A pallet gripper is held locked by a coil spring, and this part closes the spring's end of the cylinder. The cylinder is a 40 mm bore in an aluminium body, open at a flat face. The spring is 34 mm across and has to be seated 6 mm inside that face, where it pushes with 210 N when locked and 330 N when released. The piston behind it moves 12 mm, and the air on the spring's side must escape freely. One edge of the body's face runs only 29 mm from the bore's axis, and the part may stand out past it by 5 mm at most; elsewhere there is ample room. The part comes off when the spring or seal is changed. Forty a year, in coolant mist.

The cap sees only the spring, as the working air is on the piston's other side. At 330 N over four M5 screws, aluminium 6061 is ample and needs no paint.

A spigot 39.95 mm in diameter and 6 mm long centres the cap in the bore, and its end is the spring's seat. A 6 mm hole runs through the middle, so that the air escapes as the piston moves.

The flange is 68 mm across, which takes it 5 mm past the near edge, and 18 mm thick, with the screws on a 55 mm circle at 45° to the body's near edge. Square to that edge, a screw's centre would be 1.5 mm from it; at 45° it is almost 10 mm away. The heads are sunk. Outside stands a 42 mm boss, 10 mm high, with a 30 mm recess round the vent. All of it is turned, and the screw holes are milled.

The cap can't simply be unscrewed. The spring gains 120 N over 12 mm, or 10 N/mm, so at 210 N it is still squeezed by 21 mm. Screws 20 mm long reach only 7.5 mm into the body, and where they leave their threads the spring would throw the cap off with about 135 N. So the pallet, which only this spring keeps locked, is set down, and with the air off two opposite screws are first changed for M5 rods 80 mm long, each with a nut on a 20 mm sleeve that stands in the counterbore. Then the other two come out, and the nuts let the cap out evenly until the spring is slack. It goes back on the same way. Four plain screws don't tell a fitter of the spring behind them, so the flange's outer face is laser-marked "SPRING / USE RODS" between two of the heads, in two lines of 3 mm letters.

CAD program (OpenSCAD, mm):

```openscad
// Lock cap. z runs along the bore's axis into the body, whose face lies at z = -142; the spring's seat is at z = -136.

$fn = 96;
eps = 0.01;

clear = 5.5;  // M5, ISO 273 medium
sink = [10, 5.5];  // counterbore: across, deep
edge = 0.5;  // chamfers

slip = 0.05;
gripper_x = -142;
lock_bore = 40;
lock_cap_circle = 55;  // two opposite screws give way to M5 rods, 80 long, before the cap comes off; a laser mark on the flange says so

// (diameter, length) of each step, z rising
nose = [42, 10];
flange = [68, 18];
spigot = [lock_bore - slip, 6];
recess = [30, 5];
bore_d = 6;

z_nose = gripper_x - flange[1] - nose[1];
z_flange = gripper_x - flange[1];
z_recess = z_nose + recess[1];
z_seat = gripper_x + spigot[1];

// The (radius, z) outline, counter-clockwise, with its outer corners chamfered.
module half_section() {
    polygon([
        [nose[0] / 2 - edge, z_nose],
        [nose[0] / 2, z_nose + edge],
        [nose[0] / 2, z_flange],
        [flange[0] / 2 - edge, z_flange],
        [flange[0] / 2, z_flange + edge],
        [flange[0] / 2, gripper_x - edge],
        [flange[0] / 2 - edge, gripper_x],
        [spigot[0] / 2, gripper_x],
        [spigot[0] / 2, z_seat - edge],
        [spigot[0] / 2 - edge, z_seat],
        [bore_d / 2 + edge, z_seat],
        [bore_d / 2, z_seat - edge],
        [bore_d / 2, z_recess + edge],
        [bore_d / 2 + edge, z_recess],
        [recess[0] / 2, z_recess],
        [recess[0] / 2, z_nose + edge],
        [recess[0] / 2 + edge, z_nose]
    ]);
}

// The room of one screw, its mouth at the origin and its head below.
module hole_cutter() {
    translate([0, 0, -eps]) {
        cylinder(d = clear, h = flange[1] + 2 * eps);
        cylinder(d = sink[0], h = sink[1] + eps);
    }
}

difference() {
    rotate_extrude() half_section();
    for (a = [45 : 90 : 315])
        rotate([0, 0, a])
            translate([lock_cap_circle / 2, 0, z_flange])
                hole_cutter();
}
```
